This is the fixed shell of a robot joint; 1,500 are needed a year for dry indoor use. Heights count from its mounting face, where a link has sixteen M3 screws on an 89.5 mm circle and a 77 mm pilot bore; an output bearing, 66 mm outside and 8 mm wide, lies from −1.5 to 6.5 and may be touched from below only outside 61 mm. Gear parts up to 78 mm across enter from above and seat at 7.5, with eight M3 screws and two 3 mm dowels on 72 mm; an 83 mm stator with a round rib of 4.8 mm diameter, 0.7 mm proud, lies from 30 to 42, its winding reaching down to 27, and an end plate at 44 has eight M3 screws on 89.5 mm and must clamp it. The gears pass on 75 N m, the stator 5.6 N m, and the bearing 80 N m of tilt.

Bearing, gears and stator all enter from the top, so the shell can be one piece of 6061, turned for coaxial seats and then milled. A casting would still need those seats machined.

The large loads stay near the link. A 2.5 mm lip carries the bearing, and the web takes the gear dowels over 9 mm: 75 N m / 36 mm / 2 = 1,040 N each, or 39 MPa on the aluminium.

Above the web the barrel carries only 5.6 N m, so its wall is 1.3 mm, 1.0 mm under a shallow groove on the outside, and 1.5 mm round the stator. The rib's groove leaves 0.8 mm. A step at 30 mm stops the stator.

The rim ends at 43.9 mm, so the end plate reaches the stator before it reaches the rim. Eight flange lobes hold two link threads each, and the ears stand above the gaps between them. A 5 mm deep ring recess lightens the mounting face.

The part in CadQuery (millimetres):

```python
"""Housing. Everything goes in and comes out at the top; the keyed stator slides in with thermal paste, and the end plate clamps it."""

import math
import cadquery as cq

LEAD = 0.3  # lead-in chamfer
PRESS = 0.02  # a pressed shaft is so much over its hole
NIP = 0.1  # a clamped part stands so far proud of its seat, so that the screws squeeze it
BARREL_D, HOUSING_H = 86, 44
RIM_D, RIM_Z = 86.6, 40
FLANGE_D, FLANGE_ROOT_D, FLANGE_T = 95, 87, 6.5
LOBES, ROOT_FILLET = 8, 1.6
BOLT_PCD, FLANGE_HOLES = 89.5, 16
EARS, EAR_D, EAR_ANGLE = 8, 6, 22.5
INDEX_ANGLE, INDEX_Z0, INDEX_Z1, INDEX_BALL, INDEX_DEEP = 2, 10, 36.5, 3.175, 0.3  # index groove in the barrel
PILOT_D, PILOT_H = 77, 1.5  # centres the joint in its link
WALL_D, WALL_TOP_Z, STATOR_STOP_D = 83.4, 27, 81
LIP_D, LIP_T, LIP_FOOT_D, WEB_Z = 61, 2.5, 67, 7.5  # the lip under the output bearing
RECESS_PCD, RECESS_W, RECESS_Z = 80.6, 3.2, 5  # lightens the mounting face
SPOT_FACE_D = 4  # where a hole meets the lip's cone
CROSS_OD = 66
CROSS_Z = -1.5
LUG_PCD = 72
LUG_SCREWS = 8
LUG_DOWELS = 2
DOWEL_D = 3
STATOR_D = 83
STACK = 12
STATOR_TOP_Z = 42
STATOR_Z = STATOR_TOP_Z - STACK
STATOR_KEY_D, STATOR_KEY_H = 4.8, 0.7  # a round rib on the laminations, in a groove of the bore


def polar(r, angle):
    return r * math.cos(math.radians(angle)), r * math.sin(math.radians(angle))


def circle_of(pcd, count, start=0):
    return [polar(pcd / 2, start + 360 * k / count) for k in range(count)]


FLANGE_AT = circle_of(BOLT_PCD, FLANGE_HOLES, 180 / FLANGE_HOLES)
EAR_AT = circle_of(BOLT_PCD, EARS, EAR_ANGLE)
LUG_SCREW_AT = circle_of(LUG_PCD, LUG_SCREWS, 180 / LUG_SCREWS)
DOWEL_AT = circle_of(LUG_PCD, LUG_DOWELS)
STATOR_KEY_AT = [(STATOR_KEY_D / 2 - STATOR_D / 2 - STATOR_KEY_H, 0)]


def broken(rows):
    """Corners (diameter, z) of a turned outline; a third number chamfers that corner."""
    out = []
    for k, (d, z, *edge) in enumerate(rows):
        if not edge:
            out.append((d, z))
            continue
        for other in (rows[k - 1], rows[(k + 1) % len(rows)]):
            share = edge[0] / math.hypot((other[0] - d) / 2, other[1] - z)
            out.append((d + (other[0] - d) * share, z + (other[1] - z) * share))
    return out


def turned(rows):
    points = [(d / 2, z) for d, z in broken(rows)]
    return cq.Workplane("XZ").polyline(points).close().revolve(360, (0, 0), (0, 1))


def blended(body, d):
    """Fillets the upright corners that lie on the disc's diameter."""
    return (
        body.edges("|Z")
        .filter(lambda e: math.hypot(e.Center().x, e.Center().y) < d / 2 + 0.01)
        .fillet(ROOT_FILLET)
    )


def eared(d, z, height):
    """A disc with round ears that are blended into it."""
    plane = cq.Workplane("XY", origin=(0, 0, z))
    disc = plane.circle(d / 2).extrude(height).rotate((0, 0, 0), (0, 0, 1), EAR_ANGLE)
    ears = (
        plane.polarArray((BOLT_PCD - EAR_D) / 2, EAR_ANGLE, 360, EARS)
        .slot2D(2 * EAR_D, EAR_D)
        .extrude(height)
    )
    return blended(disc.union(ears), d)


def lobed_flange():
    """Each lobe ends in a round about its two holes."""
    half, width = 180 / FLANGE_HOLES, FLANGE_D - BOLT_PCD
    outer, inner = (BOLT_PCD + width) / 2, (BOLT_PCD - width) / 2
    x, y = polar(BOLT_PCD / 2, half)
    dx, dy = polar(width / 2, half + 90)
    lobe = (
        cq.Workplane("XY")
        .moveTo(*polar(outer, -half))
        .threePointArc((outer, 0), polar(outer, half))
        .threePointArc((x + dx, y + dy), polar(inner, half))
        .threePointArc((inner, 0), polar(inner, -half))
        .threePointArc((x + dx, -y - dy), polar(outer, -half))
        .close()
        .extrude(FLANGE_T)
    )
    body = cq.Workplane("XY").circle(FLANGE_ROOT_D / 2).extrude(FLANGE_T)
    for k in range(LOBES):
        body = body.union(lobe.rotate((0, 0, 0), (0, 0, 1), 360 * k / LOBES))
    return blended(body, FLANGE_ROOT_D)


def holes(places, d, z0, z1):
    return cq.Workplane("XY", origin=(0, 0, z0)).pushPoints(places).circle(d / 2).extrude(z1 - z0)


LIP_Z, RIM_TOP_Z = CROSS_Z - LIP_T, HOUSING_H - NIP
HOUSING_BELOW = [(PILOT_D, 0), (PILOT_D, -PILOT_H), (LIP_FOOT_D, LIP_Z), (LIP_D, LIP_Z, LEAD)]
HOUSING_BORE = [(STATOR_D, RIM_TOP_Z, LEAD), (STATOR_D, STATOR_Z), (STATOR_STOP_D, STATOR_Z), (STATOR_STOP_D, STATOR_Z - 1), (WALL_D, WALL_TOP_Z),
                (WALL_D, WEB_Z), (CROSS_OD, WEB_Z, LEAD), (CROSS_OD, CROSS_Z), (LIP_D, CROSS_Z)]

barrel = turned([(BARREL_D, RIM_TOP_Z), (BARREL_D, 0), *HOUSING_BELOW, *HOUSING_BORE[::-1]])
core = holes([(0, 0)], BARREL_D - 1, 0, RIM_TOP_Z)
recess = (
    cq.Workplane("XY")
    .circle((RECESS_PCD + RECESS_W) / 2)
    .circle((RECESS_PCD - RECESS_W) / 2)
    .extrude(RECESS_Z)
)

housing = (
    barrel
    .union(lobed_flange().cut(core))
    .union(eared(RIM_D, RIM_Z, RIM_TOP_Z - RIM_Z).cut(core))
    .cut(recess)
    .cut(holes(STATOR_KEY_AT, STATOR_KEY_D, STATOR_Z, RIM_TOP_Z))
    .cut(holes(FLANGE_AT, 3, 0, FLANGE_T))  # M3, for the link
    .cut(holes(EAR_AT, 3, RIM_Z, RIM_TOP_Z))  # M3
    .cut(holes(LUG_SCREW_AT + DOWEL_AT, SPOT_FACE_D, LIP_Z, -PILOT_H))
    .cut(holes(LUG_SCREW_AT, 3, -PILOT_H, WEB_Z))  # M3
    .cut(holes(DOWEL_AT, DOWEL_D - PRESS, -PILOT_H, WEB_Z))  # the dowels are pressed in from below, flush with their spot faces
)

groove = polar(BARREL_D / 2 + INDEX_BALL / 2 - INDEX_DEEP, INDEX_ANGLE)
ball_r = INDEX_BALL / 2
ball_x, ball_z = polar(ball_r, 45)
index_groove = (
    cq.Workplane("XZ", origin=(*groove, 0))
    .moveTo(0, INDEX_Z0 - ball_r)
    .threePointArc((ball_x, INDEX_Z0 - ball_z), (ball_r, INDEX_Z0))
    .lineTo(ball_r, INDEX_Z1)
    .threePointArc((ball_x, INDEX_Z1 + ball_z), (0, INDEX_Z1 + ball_r))
    .close()
    .revolve(360, (0, 0), (0, 1))
)

result = housing.cut(index_groove)
```
